This part closes the rear of a spring balancer's steel tube, 280 mm outside and 248 mm bore, and is joined to it for good. Taking the tube's rear edge as zero, the piston's rim comes to 6 mm in front of it and the rod's end to 1 mm in front, with the springs still pressing backward at 13 kN. A fitter must be able to push the rod forward from outside against that force, so that the pin at its far end goes in unloaded. The balancer works in a dusty hall; 2,000 are built a year.

Two things decide the shape: the small gap behind the piston and the 13 kN push from outside. A disc turned from S235 does both, and welds readily to the tube.

It is 280 mm across, flush with the tube, and 22 mm thick. A 247.4 mm spigot enters the bore by 4 mm and centres the disc for welding, while staying 2 mm clear of the piston's rim. Inside the spigot the floor is sunk 4 mm, which gives the rod's end 5 mm of air.

The middle carries an M12 thread for a jacking screw. At 13 kN its 84 mm² stress area sees 155 MPa, and the 18 mm floor gives one and a half diameters of thread. The floor itself holds: bending gives 3 × 13,000 / (2π × 18²) = 19 MPa at its rim and a little over six times that, about 120 MPa, at the edge of the threaded hole, where S235 of this thickness yields at 225 MPa. The thread goes right through, so once the long jacking screw is out, an M12 × 20 cap screw must close it against the dust; its tip stands 2 mm proud of the floor and stays 3 mm short of the rod's end. The outer edge is rounded to 18 mm.

CAD program (CadQuery, mm):

```python
"""Balancer end."""

import cadquery as cq

CAN_D = 280
CAN_BORE = 248
CAN_END_T = 22
CORNER_R = 18

end = (
    cq.Workplane("XZ")
    .moveTo(0, -CAN_END_T)
    .lineTo(CAN_D / 2 - CORNER_R, -CAN_END_T)
    .tangentArcPoint((CAN_D / 2, -CAN_END_T + CORNER_R), relative=False)
    .lineTo(CAN_D / 2, 0)
    .lineTo(CAN_BORE / 2 - 0.3, 0)
    .lineTo(CAN_BORE / 2 - 0.3, 3)
    .lineTo(CAN_BORE / 2 - 1.3, 4)
    .lineTo(116, 4)
    .lineTo(110, -4)
    .lineTo(0, -4)
    .close()
    .revolve(360, (0, 0, 0), (0, 1, 0))
)

# a long screw here pushes the rod out, so that the eye pin goes in and out unloaded
end = end.faces("<Z").workplane(origin=(0, 0, -CAN_END_T)).hole(12)  # M12

result = end
```
